This gear takes the drive from a servo's motor and reduces it 5:1. The motor's pinion has 12 teeth, module 0.4, 20°, profile shift +0.4; it is hardened and stands 14.4 mm from the wheel's axis.

Heights count from the top of the ball bearing under the wheel, whose inner ring is 4 mm in bore and about 6.9 mm outside. The pinion's teeth run from z 0.2 to 3.5. A fixed floor lies level with z 0, and another gear turns above z 4.1. The wheel belongs on a shaft seat of Ø4.12, up against a shoulder at z 3.6, and its lower end has to rest on the bearing's inner ring.

It turns at 1320 rpm, greased, and gives the shaft 1 N m at stall. Make 500 a year.

Five to one on 12 teeth gives 60, and a shift of -0.4 cancels the pinion's, so the centres stay at 14.4 mm. Each tooth is thinned by 0.03 mm for backlash.

The tooth load is small, 1 / 0.012 = 83 N, and a 3 mm face is enough. A hub of Ø6.5 x 0.6 carries the wheel on the bearing's inner ring and lifts the teeth clear of the floor and of the outer ring.

The blank is turned and reamed from 16MnCr5, then hobbed. The 4.1 mm bore is pressed on its seat and laser-welded 1.5 mm deep in the chamfer at the hub's face: 488 N on a ring of 19.3 mm² is 25 MPa. Only then is it case-hardened, together with the shaft, so that the weld is made in soft steel.

The part in build123d (millimetres):

```python
"""First wheel, drawn upside down: z = 0 is the face at the shaft's shoulder, the brief's z 3.6, and the hub on top goes down on the bearing."""

from collections import namedtuple
from math import acos, cos, degrees, pi, radians, sin, tan
from build123d import *

Gear = namedtuple("Gear", "module teeth shift z0 z1")
pressure_angle = 20
pinion_thinning, wheel_thinning = 0.02, 0.03  # off each tooth, for backlash
first_wheel = Gear(0.4, 60, -0.4, -2.4, 0.6)
WheelFit = namedtuple("WheelFit", "bore hub_d hub_h", defaults=[0, 0])
first_fit = WheelFit(4.1, 6.5, 0.6)
bore_chamfer = 0.4
web_holes, web_hole_d, web_hole_circle = 8, 7, 23


def polar(r, angle, centre=(0, 0)):
    return centre[0] + r * cos(radians(angle)), centre[1] + r * sin(radians(angle))


def tip_d(gear):
    return gear.module * (gear.teeth + 2 + 2 * gear.shift)


def root_d(gear):
    return gear.module * (gear.teeth - 2.5 + 2 * gear.shift)


def thinning(gear):
    return pinion_thinning if gear.shift > 0 else wheel_thinning


def half_tooth(gear, d):
    """Half the angle that a tooth spans at diameter d, in degrees."""
    alpha = radians(pressure_angle)
    at_pitch = (pi / 2 + 2 * gear.shift * tan(alpha) - thinning(gear) / gear.module) / gear.teeth
    roll = acos(min(1, gear.module * gear.teeth * cos(alpha) / d))
    return degrees(at_pitch + tan(alpha) - alpha - tan(roll) + roll)


UP = (Align.CENTER, Align.CENTER, Align.MIN)


def rounded(points):
    """A face from its corners (x, y, radius), counter-clockwise."""
    with BuildSketch() as s:
        Polygon(*(p[:2] for p in points), align=None)
        for x, y, r in points:
            if r:
                fillet(s.vertices().sort_by_distance((x, y, 0))[0], r)
    return s.sketch


def turned(points):
    """A half section from (diameter, z) points, to be revolved about Z; a third number rounds that corner."""
    section = rounded([(d / 2, z, sum(r)) for d, z, *r in points])
    with BuildSketch(Plane.XZ) as s:
        add(section)
    return s.sketch


def gear_outline(gear, beyond=0):
    """Involute teeth, the first one on +x; beyond carries them on past their tips."""
    tip, root = tip_d(gear) + beyond, root_d(gear)
    base = gear.module * gear.teeth * cos(radians(pressure_angle))
    foot, pitch = max(base, root), 360 / gear.teeth
    flank = [foot + (tip - foot) * (k / 4) ** 1.5 for k in range(5)]
    on_flank = lambda d, side: polar(d / 2, side * half_tooth(gear, d))
    with BuildLine() as tooth:
        for side in (-1, 1):
            Spline(*(on_flank(d, side) for d in flank))
            if foot > root:
                Line(on_flank(root, side), on_flank(foot, side))
        ThreePointArc(on_flank(tip, -1), on_flank(tip, 0), on_flank(tip, 1))
        ThreePointArc(on_flank(root, 1), polar(root / 2, pitch / 2), polar(root / 2, pitch - half_tooth(gear, root)))
    edges = tooth.edges()
    with BuildSketch() as s:
        make_face([edge.rotate(Axis.Z, k * pitch) for k in range(gear.teeth) for edge in edges])
    return s.sketch


def step(d, z0, z1):
    return [(d, z0), (d, z1)]


def blank(profile):
    return turned([(0, profile[0][1]), *profile, (0, profile[-1][1])])


gear = first_wheel
fit = first_fit
lightened = False

width = gear.z1 - gear.z0
top, mouth = width + fit.hub_h, fit.bore + 2 * bore_chamfer
with BuildPart() as p:
    extrude(gear_outline(gear), width, dir=(0, 0, 1))
    if fit.hub_h:
        Cylinder(fit.hub_d / 2, top, align=UP)
    revolve(blank([(mouth, 0), *step(fit.bore, bore_chamfer, top - bore_chamfer), (mouth, top)]), Axis.Z, mode=Mode.SUBTRACT)
    if lightened:
        with PolarLocations(web_hole_circle / 2, web_holes):
            Hole(web_hole_d / 2)

result = p.part
```
